A motor housing on the moving head of a filling machine is open at its lower end, and a lid must keep splashes and fingers from the motor's brake. The housing is a channel 95 mm wide and 49 deep with a 2.5 mm wall, closed in front by the head's flat back; from that back, its two M3 threads lie 45 mm behind and 43.5 mm to each side of the centre. The brake ends 1 mm above the housing's rim; below the rim an arm of the head's carriage leaves 4 mm over the first 21 mm from that back, and farther out the head sweeps 6.5 mm over a fixed bridge, so lid and screw heads have to fit between; it carries nothing, and 150 a year are needed.

There is 1 mm above the rim and 4 to 6.5 below it, so the lid has to be a flat sheet under the rim, with no folded edge either way. I cut it by laser from 1.5 mm stainless 304, which takes splashes without paint. With button heads 1.65 mm high the whole stands 3.15 mm below the rim and clears the bridge by more than 3 mm.

Its outline follows the housing, 95 x 49 mm, so no edge stands out as the head moves and the front edge closes on the head's back. The corners are rounded by 1 mm.

Two 3.4 mm holes meet the threads in the rear corners. The side walls back up the rest, and 1.5 mm of steel is stiff enough over that width to need no third screw.

CAD program (build123d, mm):

```python
"""Housing lid, as it sits on the head: x points up from the housing's rim, y runs across from the centre, and z is 0 at the head's back and negative behind it."""

from build123d import *

CLEAR = {3: 3.4, 4: 4.5, 5: 5.5, 6: 6.6}
THIN = 1.5
Z_WIDTH = 95
HOUSING_D = 49
HOUSING_PORTS = [(s * 43.5, 4 - HOUSING_D) for s in (-1, 1)]
NX = (-1, 0, 0)
CUT = Mode.SUBTRACT
HANGING = (Align.CENTER, Align.CENTER, Align.MAX)


def on_x(x, points):
    return [(x, *p) for p in points]


def along(points, way, frame=Location()):
    """Places for holes or screws that enter at these points and run that way."""
    return [frame * Plane(p, z_dir=-Vector(way)).location for p in points]


def boss(points, way, d, length, mode=Mode.ADD):
    with Locations(*along(points, way)):
        Cylinder(d / 2, length, align=HANGING, mode=mode)


def drill(points, way, d, depth):
    boss(points, way, d, depth, CUT)


def rounded(plane, centres, w, h, r):
    with BuildSketch(plane) as shape, Locations(*centres):
        RectangleRounded(w, h, r) if 2 * r < min(w, h) else SlotOverall(max(w, h), min(w, h), rotation=90 * (h > w))
    return shape.sketch


with BuildPart() as lid:
    extrude(rounded(Plane.YZ, [(0, -HOUSING_D / 2)], Z_WIDTH, HOUSING_D, 1), -THIN)
    drill(on_x(0, HOUSING_PORTS), NX, CLEAR[3], THIN)

result = lid.part
```
